A stepping motor's shaft carries two toothed steel cores with an axial magnet between them, and it must not conduct the magnet's flux from one to the other. From the output tip, the user's 4 mm coupling needs a plain h7 length of at least 12 mm. Bearings with a 4 mm bore sit at 15.8 to 19.8 mm and 36.25 to 40.25 mm, pressed on lightly. The cores, with a 4.02 mm bore, are pressed on between 24.5 and 33.7 mm and must first slide over a bearing seat without scoring it. The motor's rear face lies at 42.5 mm. The tip takes 18 N sideways and 15 N axially, with 15 mN m of torque, at up to 1,000 rpm. Yearly need: 100,000.

Flux must not pass, so the steel is austenitic: stainless 303, which also turns well. A length of bar is faced and chamfered 0.3 mm at each end, then ground, because the steps differ by only hundredths of a millimetre.

The output length is 3.99 mm across and runs to 15.8 mm. The bearing seats are 4.005 mm, a light press in the rings. The cores' 4.02 mm bores pass over them with 0.015 mm of play, then grip the 4.04 mm middle length by 0.02 mm. No collars or grooves are needed, so the bar can stay close to the finished size.

The front bearing's centre is 17.8 mm from the tip. There the shaft bends at 18 × 17.8 / 6.28 = 51 MPa, which is low for this steel. The shaft is 42 mm long and ends 0.5 mm inside the motor's rear face.

The part in FreeCAD (millimetres):

```python
"""Shaft."""

import FreeCAD as App
import Part
from FreeCAD import Vector

LENGTH = 27
LEAD_IN = 0.3
PILOT_H = 0.5
SHEET = 0.35
STATOR_SHEETS = 32
STACK = STATOR_SHEETS * SHEET
STACK_Y = 8
CORE_SHEETS = 11
CORE = CORE_SHEETS * SHEET
MAGNET_T = 1.5
MAGNET_Y = STACK_Y + (STACK - MAGNET_T) / 2
ROTOR_Y, ROTOR_END_Y = MAGNET_Y - CORE, MAGNET_Y + MAGNET_T + CORE
SHAFT_D = 4
OUTPUT_D, SHAFT_OUT = SHAFT_D - 0.01, 15  # 4 h7 for a pulley or coupling, and its length beyond the pilot
JOURNAL_D = SHAFT_D + 0.005  # k5 in the bearings
CORE_BORE = SHAFT_D + 0.02  # passes over the journals without scoring them
CORE_SEAT_D = CORE_BORE + 0.02  # press fit in the cores
SHAFT_Y = -PILOT_H - SHAFT_OUT
SHAFT_END_Y = LENGTH - 0.5
LIP_T = 0.8
FRONT_BEARING_Y = LIP_T - PILOT_H


def shaft_steps():
    """Diameter, start and end of each ground length, from the rear end."""
    depths = (SHAFT_END_Y, ROTOR_END_Y, ROTOR_Y, FRONT_BEARING_Y, SHAFT_Y)
    diameters = (JOURNAL_D, CORE_SEAT_D, JOURNAL_D, OUTPUT_D)
    return [(d, SHAFT_END_Y - start, SHAFT_END_Y - end) for d, start, end in zip(diameters, depths, depths[1:])]


steps = [Part.makeCylinder(diameter / 2, end - start, Vector(0, 0, start)) for diameter, start, end in shaft_steps()]
shaft = steps[0].multiFuse(steps[1:]).removeSplitter()
ends = [
    e for e in shaft.Edges
    if e.CenterOfMass.z < 0.01 or e.CenterOfMass.z > SHAFT_END_Y - SHAFT_Y - 0.01
]
shaft = shaft.makeChamfer(LEAD_IN, ends)

result = shaft
Part.show(result)
```
